Each ear of a toy robot ends in a glowing tip. The ear itself is soft and hollow; design the tip.

- Datum: the ear's end face, an oval 19.2 × 11.6 mm. The tip continues its outline.
- The ear's mouth is an oval of 15.4 × 7.8 mm for the first 1.56 mm. Behind this lip it widens to 16.5 × 8.9 mm, and narrows again towards 3.4 mm depth.
- A 3 mm LED in the ear ends level with the end face and shines outward.
- The whole tip should light up blue.
- A child pulls with 90 N along the ear. The tip must not come off, as it is small enough to swallow.
- Drops land on it, so it may have no sharp edge.
- 200,000 a year.

The tip must pass light and survive drops, which points to blue polycarbonate, injection moulded. It is a rounded cap 11.3 mm long that carries on the ear's oval.

A spigot 3.4 mm long goes into the ear. Its neck, 15.3 × 7.7 mm, passes the lip, and a barb behind it stands out 0.55 mm. The barb tapers toward its end, so it can be pushed through the soft mouth. Its shoulder bears on about 19 mm² of the lip, so 90 N presses there with 4.7 MPa. A soft lip could still roll open under that, so the joint is bonded as well.

The tip is hollow from the spigot's end to within 2 mm of its point. The LED shines into this hollow, and the walls round it glow. Two jaws in the mould form the neck behind the barb.

The model, in FreeCAD:

```python
"""Ear tip."""

import math
import FreeCAD as App
import Part
from FreeCAD import Vector

EAR_ROWS = [(0, 3.4, 3.2, 0.2), (7, 5.6, 4.2, 0.5), (14, 7.6, 5, 0.3), (21, 8.9, 5.5, -0.1), (27.2, 9.6, 5.8, -0.5)]
EAR_TIP = 11.4
EAR_WALL = 1.3
TIP_SPIGOT, TIP_NECK, TIP_BARB = 3.4, 1.6, 0.55
MAX_DEGREE = 8


def oval(x, a, b, inset=0.0):
    ellipse = Part.Ellipse(Vector(x, a - inset, 0), Vector(x, 0, b - inset), Vector(x, 0, 0))
    return Part.Wire([ellipse.toShape()])


def tip_spigot():
    """The ear tip's spigot: a neck, and a barb with its lead-in."""
    _, a, b, _ = EAR_ROWS[-1]
    barb = EAR_WALL + 0.1
    neck = barb + TIP_BARB
    return [Part.Face(oval(0, a, b, neck)).extrude(Vector(-TIP_NECK, 0, 0)),
            Part.makeLoft([oval(-TIP_NECK, a, b, barb), oval(-TIP_SPIGOT, a, b, neck + 0.15)], True, True)]


def tip_skin():
    _, a, b, _ = EAR_ROWS[-1]
    turns = [math.radians(12 * k) for k in range(8)]
    sections = [oval(EAR_TIP * math.sin(t), a * (math.cos(t) - 0.01 * t), b * (math.cos(t) - 0.01 * t)) for t in turns]
    return Part.makeLoft(sections, True, False, False, MAX_DEGREE)


_, a, b, _ = EAR_ROWS[-1]
bore = EAR_WALL + TIP_BARB + 1.15
tip = tip_skin().multiFuse(tip_spigot()).removeSplitter()

turns = [math.radians(11.5 * k) for k in range(8)]
sections = [oval((EAR_TIP + TIP_SPIGOT - 1.8) * math.sin(t), (a - bore) * (math.cos(t) - 0.02 * t), (b - bore) * (math.cos(t) - 0.02 * t)) for t in turns]
hollow = Part.makeLoft(sections, True, False, False, MAX_DEGREE)
hollow.translate(Vector(-TIP_SPIGOT, 0, 0))

result = tip.cut(hollow)
Part.show(result)
```
